- Carries a hand lever's turn through the front wall of a machine to a crank inside. It swings 64 degrees each way.
- Datum: the wall's front face.
- Bearings, both plain 20 mm bores: from 0 to 72.8 mm in front, and from 8 to 18 mm behind. The wall's own hole is 24 mm.
- Lever hub: bore 20 mm, from 73 to 107 mm in front. It stays on the shaft for good.
- Crank: bore 20 mm, from 18.2 to 32.2 mm behind, with a 5 mm cross hole at 25.2 mm. It is held in place inside while the shaft, with the lever on it, is pushed in from the front; its pin goes in last.
- Load: 30 N by hand at 203 mm, or 6.1 N m.
- Outside, coolant and grit; inside, dust. 20 a year.

All four bores are 20 mm, but the shaft must turn in two of them, slip into one and grip the last. Two diameters on one bar do it. From the inner end up to the lever hub it is 19.96 mm, which runs in both bearings and lets the crank slide on. Under the hub it is 20.04 mm, a press fit over the hub's full 34 mm.

The tight part is at the outer end, so it never has to pass through a bearing.

The crank is held by a pin through a 5 mm cross hole, 7 mm from the shaft's inner end. The full hand load puts 6.1 N m / 20 mm = 305 N on each end of that pin, which is little for its size.

The shaft is 141.2 mm long: flush with the crank inside, and 2 mm proud of the hub outside. Chamfers of 1 mm lead it into the bores.

C45 bar is turned on a centre and both diameters are ground, because the fits differ by only 0.08 mm. Plain ends would give the centres no seat, so each end has a 60-degree centre hole, 4 mm across and 4 mm deep. The cross hole's edge lies 7 - 2.5 = 4.5 mm from the inner end, which leaves 0.5 mm between the two.

The part in CadQuery (millimetres):

```python
"""Lever shaft."""

import cadquery as cq

PLAY = 0.04
TIGHT = 0.03
SEAT = 0.01
LEVER_Y = -85
CENTRE_HOLE = 4  # across, and as deep: the cross hole starts 4.5 from the end

result = (
    cq.Workplane("XY", origin=(0, 0, -32.2))
    .circle((20 - PLAY) / 2)
    .extrude(-LEVER_Y - 12 + 32.2)
    .faces(">Z")
    .workplane()
    .circle((20 + TIGHT + SEAT) / 2)
    .extrude(36)
    .faces("<Z or >Z")
    .edges()
    .chamfer(1)
)

# Centre holes for turning and grinding
for end in ("<Z", ">Z"):
    result = result.faces(end).workplane().cskHole(2, CENTRE_HOLE, 60, depth=CENTRE_HOLE)

pin_hole = cq.Workplane("YZ", origin=(-10, 0, -25.2)).circle(5 / 2).extrude(20)
result = result.cut(pin_hole)
```
